- Supports a flexible plastic thigh cuff on a powered leg frame, and passes the straps' pull to a bracket behind the thigh.
- Datum: the cuff's outer surface. From the flat outer side wall it turns through three 30° bends of 31 mm radius, with 26 mm flats between them, into a flat seat 44 mm long. Beyond the seat it rises again on the inner side of the thigh.
- The inner side must stay free to flex open for large thighs.
- The bracket meets the middle of the seat from behind, with two M5 screws 18 mm apart along the cuff's curve.
- The cuff is 135 mm wide.
- Load: 255 N along the outer side wall.
- Quantity: 60 a year.

The straps try to unbend the cuff, and the moment is greatest at the bracket. The side wall lies 81.5 mm from the nearer screw, so 255 N make 20.8 Nm there. The strip is therefore tapered: 18 mm wide at its end on the side wall, 50 mm across the seat. At 4 mm thick, less the 6.4 mm hole for a clinch nut, the seat has 116 mm³ and sees 179 MPa, against about 240 for 6061-T6.

It ends with the seat. Running on up the inner side would stiffen the wing that has to open.

Laser cutting gives the taper and the rivet holes: two at the narrow end and two on the seat. Three bends of 31 mm inside radius lay it on the cuff, and a radius of nearly eight thicknesses is gentle on the metal. The holes for the clinch nuts lie near a bend, so they are drilled afterwards to stay round.

The part in FreeCAD (millimetres):

```python
"""Thigh hoop. x runs from its narrow end toward the seat, and it bends toward +z; on the side wall the cuff's outer surface lies at z = 4."""

import math
import FreeCAD as App
import Part
from FreeCAD import Vector

CLINCH_HOLE, RIVET_HOLE = {5: 6.4}, 4.2


def both(*points):
    """Points and their twins across the x axis."""
    return [(x, s * y) for x, y in points for s in (1, -1)]


CUFF_T = 2
CUFF_R = 29
FACET = 26
CUFF = {"thigh": dict(seat=44)}
CUFF_TURNS = (30, 30, 30)
CUFF_SCREW_GAP = 18
HOOP_T, HOOP_END_W, HOOP_END, HOOP_RIVETS = 4, 18, 30, (6, 18)
SEAT_HOOP_W, SEAT_RIVETS = 50, both((15, 18.5))  # the thigh's, from the middle of the seat


def allowance(t, angle, r, k=0.5):
    return math.radians(abs(angle)) * (r + k * t)


def run_of(t, straights, angles, r):
    """Length of a strip, its bends, and where each straight starts."""
    x, bends, starts = 0, [], []
    for straight, angle in zip(straights, angles):
        arc = allowance(t, angle, r)
        starts.append(x)
        bends.append((x + straight + arc / 2, angle, r))
        x += straight + arc
    return x + straights[-1], bends, starts + [x]


def swung(t, bend, share=1):
    """Where the flat lies after a share of one bend."""
    x, angle, r = bend
    arc, axis = allowance(t, angle, r), t + r
    turn = App.Placement(Vector(x - arc / 2, 0, axis), App.Rotation(Vector(0, 1, 0), -angle * share))
    return turn * App.Placement(Vector(arc / 2 - arc * share - x, 0, -axis), App.Rotation())


# The hoop lies round the outside of a shell's bends.
seat_length = CUFF["thigh"]["seat"]
straights = [HOOP_END, FACET, FACET, seat_length]
length, bends, starts = run_of(HOOP_T, straights, CUFF_TURNS, CUFF_R + CUFF_T)

# In the hoop's flat: the two nuts on the seat, and the rivets at each end.
seat = starts[3] + seat_length / 2
nuts = [(seat + s * CUFF_SCREW_GAP / 2, 0) for s in (1, -1)]
near = [(x, 0) for x in HOOP_RIVETS]
far = [(seat + x, y) for x, y in SEAT_RIVETS]

half = [
    (0, HOOP_END_W / 2),
    (HOOP_END - 2, HOOP_END_W / 2),
    (starts[3] + 2, SEAT_HOOP_W / 2),
    (length, SEAT_HOOP_W / 2),
]


def half_width(x):
    """Half the hoop's width where it widens toward the seat."""
    (x0, y0), (x1, y1) = half[1:3]
    return y0 + (y1 - y0) * (x - x0) / (x1 - x0)


corners = [Vector(x, y, 0) for x, y in half] + [Vector(x, -y, 0) for x, y in half[::-1]]
flat = Part.Face(Part.makePolygon(corners + corners[:1])).extrude(Vector(0, 0, HOOP_T))
end_corners = [
    e for e in flat.Edges
    if e.BoundBox.ZLength > HOOP_T / 2
    and (e.CenterOfMass.x < 0.01 or e.CenterOfMass.x > length - 0.01)
]
flat = flat.makeFillet(5, end_corners)

holes = [(CLINCH_HOLE[5], p) for p in nuts] + [(RIVET_HOLE, p) for p in near + far]
for d, (x, y) in holes:
    flat = flat.cut(Part.makeCylinder(d / 2, HOOP_T + 2, Vector(x, y, -1)))

# The solid of a flat pattern after bending.
parts, place = [], App.Placement()
for i, (start, straight) in enumerate(zip(starts, straights)):
    window = Part.makeBox(straight, 100, HOOP_T + 2, Vector(start, -50, -1))
    parts.append(flat.common(window).Solids[0].transformed(place.toMatrix()))
    if i == len(bends):
        break
    bend = bends[i]
    arc = allowance(HOOP_T, *bend[1:])
    sections = []
    for k in range(9):
        x = bend[0] + arc * (k / 8 - 0.5)
        y = half_width(x)
        at = place * swung(HOOP_T, bend, k / 8)
        points = [
            at.multVec(Vector(*p))
            for p in ((x, -y, 0), (x, y, 0), (x, y, HOOP_T), (x, -y, HOOP_T))
        ]
        sections.append(Part.makePolygon(points + points[:1]))
    parts.append(Part.makeLoft(sections, True))
    place = place * swung(HOOP_T, bend)

result = parts[0].multiFuse(parts[1:], 1e-4)
Part.show(result)
```
